- If a centrifuge's rotor bursts, this ring must stop the pieces that fly outwards low in the chamber.
- Rotor energy: 2.6 kJ, and about 0.4 kJ more with full tubes and their cover.
- Datum: rotor axis, heights from the bench.
- The rotor's lower edge is at 78.5 mm. A steel cup in the lid guards everything above 102 mm.
- Room: the plastic chamber's outside reaches radius 79.3 mm. Screw heads of the lid lock start at radius 85.8 mm. The deck's underside is at 105.5 mm. From 84 mm behind the axis it slopes down at 47° to a wall, whose inside is 85.5 mm behind the axis.
- Steel posts on the base plate carry it from outside; the joint must survive the burst.
- Dry indoor air at 4 to 40 °C.
- 4,000 a year, with no budget for a press tool.

The gap between chamber and lock is 6.5 mm wide, and a stock seamless tube fits it: 170 mm outside, 3 mm wall. Sawing off 32 mm makes the ring without a tool, and without a lengthwise seam that could split. S235 stretches well and welds to the posts; zinc plating follows the welding.

- Stretched by 20 % at about 300 MPa, its 50,400 mm³ absorb 3.0 kJ. That covers the bare rotor but leaves no margin with full tubes, so a burst test has to prove it.
- It stands from 72 to 104 mm: 6.5 mm below the rotor's edge, and 2 mm past the lid cup's rim.
- Clearances are 2.7 mm to the chamber, 0.8 mm to the lock's screw heads and 1.5 mm to the flat of the deck, but only 0.3 mm to the deck's slope at the back and 0.5 mm to the wall there, since the housing is still drawn without a recess. A stock tube can be 1 % over size, which is 0.85 mm on the radius and would foul the lock's screw heads too, so it must be ordered to ±0.5 %. Its radius can then still be 0.4 mm over size, enough to foul that slope. The housing's designer is therefore asked for a recess 1 mm deep and 40 mm wide inside that slope and wall, which would make the two gaps 1.3 mm and 1.5 mm and leave 1.5 mm of plastic. Until the housing has it, the ring as drawn may foul, and should not be made.

The part in build123d (millimetres):

```python
"""Guard ring. z = 0 is its lower edge, 72 mm above the bench."""

from build123d import *

WALL = 2.5
DECK = 108
GUARD_D, GUARD_T, GUARD_LOW, GUARD_TOP = 170, 3, 72, DECK - WALL - 1.5  # seamless tube


def turned(*points):
    """A solid of revolution about z from (radius, height) corners."""
    with BuildPart() as part:
        with BuildSketch(Plane.XZ):
            Polygon(*points, align=None)
        revolve(axis=Axis.Z)
    return part.part


bore = GUARD_D - 2 * GUARD_T
d = GUARD_D
height = GUARD_TOP - GUARD_LOW

result = turned((bore / 2, 0), (d / 2, 0), (d / 2, height), (bore / 2, height))
```
